A drone's arm folds sideways about an upright pin; this is the half that stays on the body's side. Take x outward along the arm from the pin, y across and z up from the arm's axis. The pin stands at y = -33.

1. Holds a 40 mm tube that ends at x = -8, with two M4 cross bolts along y at x = -52 and -26.
2. Takes a lug 34 mm high on a 6 mm pin, with a 1 mm friction washer below it and a 10 mm sliding sleeve above, which spring force presses down.
3. Stops the arm when open and after 133° of folding, where the lug's flat reaches y = -24.
4. Offers a locking ring a square thread, 48 mm outside, 44 mm root, pitch 5 mm, from x = 18 to 38. The moving half fills the side y < 0 there.
5. Leads pass through a 38 mm way.
6. Rotor thrust is 150 N upward at x = 382. Outdoors. 200 a year.

The thrust bends the hinge with 150 N x 382 mm = 57 N m at the pin. I machine it from 6061-T6 flat bar: the sleeve and thread are turned off-centre, then the fork is milled. At 200 a year that needs no mould or die.

The sleeve grips 60 mm of tube in a 40.2 mm bore, which leaves room for adhesive. Flats at 21.5 mm seat the cross bolts' heads and nuts.

The fork's gap is 36 mm: lug, washer and 1 mm for the sleeve's end. Its ears are 6 mm thick. The lower one is bored 6 mm for the pin, the upper one 10 mm for the sleeve. A cone behind the ears leads their load into the sleeve.

The threaded barrel is cut away on the pin's side, and its flat face is the open stop. If this half took all the bending, its thread relief would see about 33 MPa. The fork's floor at y = -24 is the folded stop.

CAD program (FreeCAD, mm):

```python
"""Fixed hinge. Sleeve, fork and the threaded half barrel away from the pin. The fork's floor stops the folded arm."""

import math
import FreeCAD as App
import Part
from FreeCAD import Vector

TUBE_D = 40
SLIP = 0.2
CLEAR = {2: 2.4, 3: 3.4, 4: 4.5, 5: 5.5, 6: 6.6}
INNER_END = -8
HINGE_D, WAY_D, SLEEVE_START, FOLD_BOLTS, BOLT_FLAT, BOLT_FLAT_RUN = 44, 38, -68, (-52, -26), 21.5, 3
PIN_Y = -33
PIN_D = 6
FORK_HALF, FORK_GAP, FORK_BACK, FORK_CONE_R, EAR_R, FORK_BEVEL, HINGE_FILLET = 24, 18, -18, 36, 9, 2, 6
THRUST_D = 10
THREAD_D = 48
THREAD_PITCH = 5
THREAD_X = (18, 38)
THREAD_EDGE = 0.5
RELIEF_D = HINGE_D - 0.4
X, Y, Z = Vector(1, 0, 0), Vector(0, 1, 0), Vector(0, 0, 1)
BOTH = (1, -1)


def span(half):
    return -half, half


def rod(d, start, way, length):
    """A round rod from start along way."""
    return Part.makeCylinder(d / 2, length, start, way)


def cross_rod(d, middle, way, half):
    return rod(d, middle - way * half, way, 2 * half)


def block(x, y, z, radius=0):
    """A block between the given bounds; its upright corners have the radius."""
    box = Part.makeBox(abs(x[1] - x[0]), abs(y[1] - y[0]), abs(z[1] - z[0]), Vector(min(x), min(y), min(z)))
    if radius:
        box = box.makeFillet(radius, [e for e in box.Edges if e.BoundBox.ZLength > 1])
    return box


def prism(points, bounds):
    """A polygon of (x, y) points extruded along Z between bounds."""
    corners = [Vector(x, y, min(bounds)) for x, y in points]
    face = Part.Face(Part.makePolygon(corners + corners[:1]))
    return face.extrude(Z * abs(bounds[1] - bounds[0]))


def turned(points):
    """A profile revolved: (x, radius) about X."""
    corners = [Vector(x, 0, radius) for x, radius in points]
    face = Part.Face(Part.makePolygon(corners + corners[:1]))
    # the seam lies between the bolts and the barrel's flat side
    face.rotate(Vector(0, 0, 0), X, 45)
    solid = face.revolve(Vector(0, 0, 0), X, 360)
    if solid.Volume < 0:
        solid.reverse()
    return solid


def square_groove(radii, width, start, turns):
    """The turns of a right-hand groove on X; the first starts toward -y, with its middle at start."""
    path = Part.Wire(Part.makeHelix(THREAD_PITCH, THREAD_PITCH, radii[0]))
    section = Part.makePolygon([
        Vector(radii[0], 0, -width / 2),
        Vector(radii[1], 0, -width / 2),
        Vector(radii[1], 0, width / 2),
        Vector(radii[0], 0, width / 2),
        Vector(radii[0], 0, -width / 2),
    ])
    turn = path.makePipeShell([section], True, True)
    if turn.Volume < 0:
        turn.reverse()
    along_x = App.Rotation(Vector(0, -1, 0), Vector(0, 0, -1), Vector(1, 0, 0), "ZXY")
    return [turn.transformed(App.Placement(X * (start + k * THREAD_PITCH), along_x).toMatrix()) for k in range(turns)]


THREAD_START = THREAD_X[0] - THREAD_PITCH / 2
TUBE_SEAT = (TUBE_D + SLIP) / 2
SLEEVE_PROFILE = [(SLEEVE_START, HINGE_D / 2 - 1), (SLEEVE_START + 8, HINGE_D / 2), (FORK_BACK, HINGE_D / 2), (-EAR_R, FORK_CONE_R)]
BARREL_PROFILE = [(THREAD_X[1], THREAD_D / 2 - THREAD_EDGE), (THREAD_X[1] - THREAD_EDGE, THREAD_D / 2), (THREAD_X[0], THREAD_D / 2),
                  (THREAD_X[0], RELIEF_D / 2), (EAR_R, RELIEF_D / 2)]
SLEEVE_BORE_PROFILE = [(SLEEVE_START, TUBE_SEAT + 0.4), (SLEEVE_START + 0.4, TUBE_SEAT), (INNER_END, TUBE_SEAT), (INNER_END, WAY_D / 2)]
FORK_FLOOR, HINGE_REACH = -FORK_HALF, 55


def neck_fillet(radius, x):
    """Middle, at that x, of a fillet that touches a round end on the pin."""
    return x, PIN_Y + math.sqrt((radius + HINGE_FILLET) ** 2 - x * x)


EAR_FILLET = neck_fillet(EAR_R, HINGE_FILLET)

p = turned([*SLEEVE_PROFILE, (-EAR_R, HINGE_REACH), (EAR_R, HINGE_REACH), *reversed(BARREL_PROFILE), (THREAD_X[1], WAY_D / 2),
            *reversed(SLEEVE_BORE_PROFILE)])

# the flange is round beside the barrel, and runs out flat into the ears
reach = HINGE_REACH + 1
flange_round = Part.Arc(Vector(FORK_BACK, 0, -FORK_HALF), Vector(FORK_BACK, FORK_HALF, 0), Vector(FORK_BACK, 0, FORK_HALF)).toShape()
flange_rest = Part.makePolygon([Vector(FORK_BACK, y, z) for y, z in (
    (0, FORK_HALF), (-reach, FORK_HALF), (-reach, reach), (reach, reach),
    (reach, -reach), (-reach, -reach), (-reach, -FORK_HALF), (0, -FORK_HALF))])
flange_waste = Part.Face(Part.Wire([flange_round, *flange_rest.Edges]))
p = p.cut(flange_waste.extrude(X * (EAR_R - FORK_BACK)))

# the ears are round about the pin, with a fillet up to the fork
bottom = -FORK_HALF - 1
touch_angle = math.degrees(math.acos(HINGE_FILLET / (EAR_R + HINGE_FILLET)))
fillet_arc = Part.makeCircle(HINGE_FILLET, Vector(*EAR_FILLET, bottom), Z, 180, 180 + touch_angle)
ear_arc = Part.makeCircle(EAR_R, Vector(0, PIN_Y, bottom), Z, 180, 360 + touch_angle)
ear_rest = Part.makePolygon([Vector(x, y, bottom) for x, y in (
    (-EAR_R, PIN_Y), (-EAR_R - 1, PIN_Y), (-EAR_R - 1, -HINGE_REACH - 1),
    (THREAD_X[1] + 1, -HINGE_REACH - 1), (THREAD_X[1] + 1, 0), (0, 0), (0, EAR_FILLET[1]))])
ear_waste = Part.Face(Part.Wire([fillet_arc, ear_arc, *ear_rest.Edges])).extrude(Z * (2 * FORK_HALF + 2))
gap = prism([(FORK_BACK, FORK_FLOOR), (-FORK_BEVEL, FORK_FLOOR), (0, FORK_FLOOR + FORK_BEVEL), (0, 0), (EAR_R + 1, 0),
             (EAR_R + 1, -HINGE_REACH), (FORK_BACK, -HINGE_REACH)], span(FORK_GAP))
p = p.cut(ear_waste.fuse(gap).removeSplitter())

p = p.cut(rod(PIN_D, Y * PIN_Y, Z * -1, FORK_HALF))
p = p.cut(rod(THRUST_D, Y * PIN_Y, Z, FORK_HALF))
for s in BOTH:
    p = p.cut(block((FOLD_BOLTS[0] - BOLT_FLAT_RUN - HINGE_FILLET, FOLD_BOLTS[1] + BOLT_FLAT_RUN + HINGE_FILLET),
                    (s * BOLT_FLAT, s * (BOLT_FLAT + 15)), span(8), HINGE_FILLET))
for x in FOLD_BOLTS:
    p = p.cut(cross_rod(CLEAR[4], X * x, Y, HINGE_D))
for turn in square_groove((HINGE_D / 2, THREAD_D / 2 + 1), THREAD_PITCH / 2, THREAD_START, 5):
    p = p.cut(turn)

result = p
Part.show(result)
```
